- A fixed journal for the folding arm of a quadcopter. Each arm has two: one as its pivot, one as the stop that ends its swing.
- An M3 screw runs through it and clamps it between the bottom plate and the floor of a recess in the plate above, 0.4 ±0.03 mm deep.
- The arm is 8 ±0.1 mm thick. It has a 6.0 mm hole for the pivot and a 6.1 mm slot for the stop.
- The arm must never be pinched by that screw, and should rattle as little as that allows.
- A knock at the motor presses the stop sideways with up to 330 N.
- Dust and damp grass; no lubrication.
- 8,000 a year.

The length does the work here. The bands of sheet and recess, with ±0.02 mm on the sleeve, add up to 0.15 mm. To keep the arm free at the worst, the mean play must be 0.15 mm as well: 8 + 0.4 + 0.15 = 8.55 mm. The play then runs from 0 to 0.3 mm. The length has to be inspected, which is dearer than a plain spacer but gives a joint whose screw is never slackened.

Stainless steel 303 turns freely and doesn't rust in wet grass. An outside diameter of 5.95 mm leaves 0.05 mm in the pivot hole. The 3.1 mm bore passes an M3 screw closely and leaves a wall of 1.4 mm. Both outer edges are broken by 0.2 mm, so the sleeve enters the arm without cutting it, and the ends keep broad faces for the clamping.

CAD program (CadQuery, mm):

```python
"""Arm sleeve."""

import cadquery as cq

ARM_T = 8
ARM_PLAY = 0.15  # the sleeves hold the plates so much further apart than an arm is thick
BUSH_D = 5.95
BUSH_BORE = 3.1
BUSH_BREAK = 0.2
RECESS_H = 0.4
BUSH_L = ARM_T + ARM_PLAY + RECESS_H

result = (
    cq.Workplane("XY")
    .circle(BUSH_D / 2)
    .extrude(BUSH_L)
    .edges("%CIRCLE")
    .chamfer(BUSH_BREAK)
    .faces(">Z")
    .workplane()
    .hole(BUSH_BORE)
)
```
